Hung under the chin of a small quadcopter, this housing holds the front camera and is turned by hand from level to straight down. Measured from the tilt axis (x aft, y across, z up), the cheeks' inner faces lie at y ±10.3 with pads to ±9.75 round the rings, the chin is 9.5 mm above and the body 11.5 mm behind; on each side a rubber ring of 5 mm bore and 1 mm cord must be squeezed against the cheek, and a knob's split pin, 3.2 mm across with a flat 1.2 mm from its middle, comes in and snaps behind a wall at y 7.1. The camera is 8.5 mm square and 2.5 deep, with a 6.5 mm barrel 1.8 mm long and a 110° view, a separate back closes the housing at x 3.5, with a lip that enters it by 0.7 mm just inside its walls, and we make 300,000 a year.

The housing has to swing in a tight space and carry friction at both sides. It is an ABS moulding drawn along the lens's axis, with a slide at each side for the pivots.

It runs from x -9 to the joint at 3.5. The joint's corners lie within 8.9 mm of the axis, so they pass both the chin and the body as it turns. The sides stand about 9.5 mm from the middle, which leaves the 1 mm ring a gap of about 0.8 mm.

A 5.1 mm trunnion on each side carries the ring. Through it runs a socket with a flat, so the knob turns the housing without slip. A block inside ends at about y 7.1, where the pin's barbs catch.

The barrel passes through a 6.7 mm hole, and two ribs hold the camera's base sideways. The face is recessed 0.4 mm round the lens, and the barrel's end stands 0.4 mm in front of the face, so the housing keeps out of the wide view.

CAD program (CadQuery, mm):

```python
"""Camera housing."""

import math
import cadquery as cq

WALL = 1.0
STOUT_RIB = 1.2
DRAFT = 0.7
PLAY, PIN_PLAY = 0.1, 0.03
CAMERA_HALF = 9.5
CAMERA_FACE = -9
CAMERA_JOINT = 3.5
CAMERA_FACE_Z, CAMERA_JOINT_Z, LENS_Z = (-5.4, 6.6), (-8.1, 7.4), 0.6
KNOB_FACE = 17
KNOB_PIN = 3.2
KNOB_FLAT = 1.2
SOCKET_Y = 7.1
TRUNNION_D = 5.1
TRUNNION_Y = 10.15
MODULE_SIDE = 8.5
BARREL_D = 6.5
SIDES = (-1, 1)


def along_x(x):
    """Sketch axes y and z, height x."""
    return cq.Workplane("YZ", origin=(x, 0, 0))


def section(x, half, z0, z1, r, inset=0):
    """A rounded rectangle across x, drawn in all round by the inset."""
    return (
        cq.Sketch()
        .rect(2 * (half - inset), z1 - z0 - 2 * inset)
        .vertices()
        .fillet(r - inset)
        .moved(cq.Location(cq.Vector(0, (z0 + z1) / 2, x)))
    )


def camera_body(wall=0):
    """From the face to the joint with the back."""
    face = section(CAMERA_FACE + wall, CAMERA_HALF - 0.3, *CAMERA_FACE_Z, 2.2, wall)
    joint = section(CAMERA_JOINT, CAMERA_HALF + 0.07, *CAMERA_JOINT_Z, 2.2, wall)
    return cq.Workplane("YZ").placeSketch(face, joint).loft(ruled=True)


def knob_socket(grow=0, outer=KNOB_FACE):
    """The knob's pin with its flat."""
    inner = SOCKET_Y - 0.2
    base = cq.Workplane("XZ", origin=(0, -inner, 0))
    pin = base.circle(KNOB_PIN / 2 + grow).extrude(outer - inner)
    top = KNOB_FLAT + grow
    flat = (
        cq.Workplane("XZ", origin=(0, -inner, 0))
        .center(0, (top - 3) / 2)
        .rect(6, top + 3)
        .extrude(outer - inner)
    )
    return pin.intersect(flat)


inside = CAMERA_FACE + WALL + 0.4
socket_blocks = (
    along_x(CAMERA_FACE)
    .pushPoints([(side * (SOCKET_Y + 1.35), 0) for side in SIDES])
    .rect(2.9, 5.8)
    .extrude(CAMERA_JOINT - 0.8 - CAMERA_FACE, taper=DRAFT)
)
module_ribs = (
    along_x(CAMERA_FACE)
    .pushPoints([(side * (MODULE_SIDE / 2 + 0.7), LENS_Z) for side in SIDES])
    .rect(STOUT_RIB, 6)
    .extrude(inside + 2.4 - CAMERA_FACE, taper=DRAFT)
)
room = (
    camera_body(WALL)
    .cut(along_x(CAMERA_FACE).rect(30, 30).extrude(inside - CAMERA_FACE))
    .cut(socket_blocks)
    .cut(module_ribs)
)

recess = (
    cq.Workplane("YZ")
    .placeSketch(
        section(CAMERA_FACE - 0.1, 7, LENS_Z - 4.2, LENS_Z + 4.2, 1.4),
        section(CAMERA_FACE + 0.4, 7, LENS_Z - 4.2, LENS_Z + 4.2, 1.4, 0.5 * math.tan(math.radians(30))),
    )
    .loft(ruled=True)
)
barrel = (
    along_x(CAMERA_FACE - 1)
    .center(0, LENS_Z)
    .circle(BARREL_D / 2 + PLAY)
    .extrude(inside + 0.5 - (CAMERA_FACE - 1))
)
housing = camera_body().faces("<X").edges().fillet(0.7).cut(room).cut(recess).cut(barrel)

# a trunnion for each ring
trunnion = (
    cq.Workplane("XZ", origin=(0, 0.5 - CAMERA_HALF, 0))
    .circle(TRUNNION_D / 2)
    .extrude(TRUNNION_Y - (CAMERA_HALF - 0.5))
)
socket = knob_socket(PIN_PLAY)
housing = (
    housing.union(trunnion)
    .union(trunnion.mirror("XZ"))
    .cut(socket)
    .cut(socket.mirror("XZ"))
)

result = housing
```
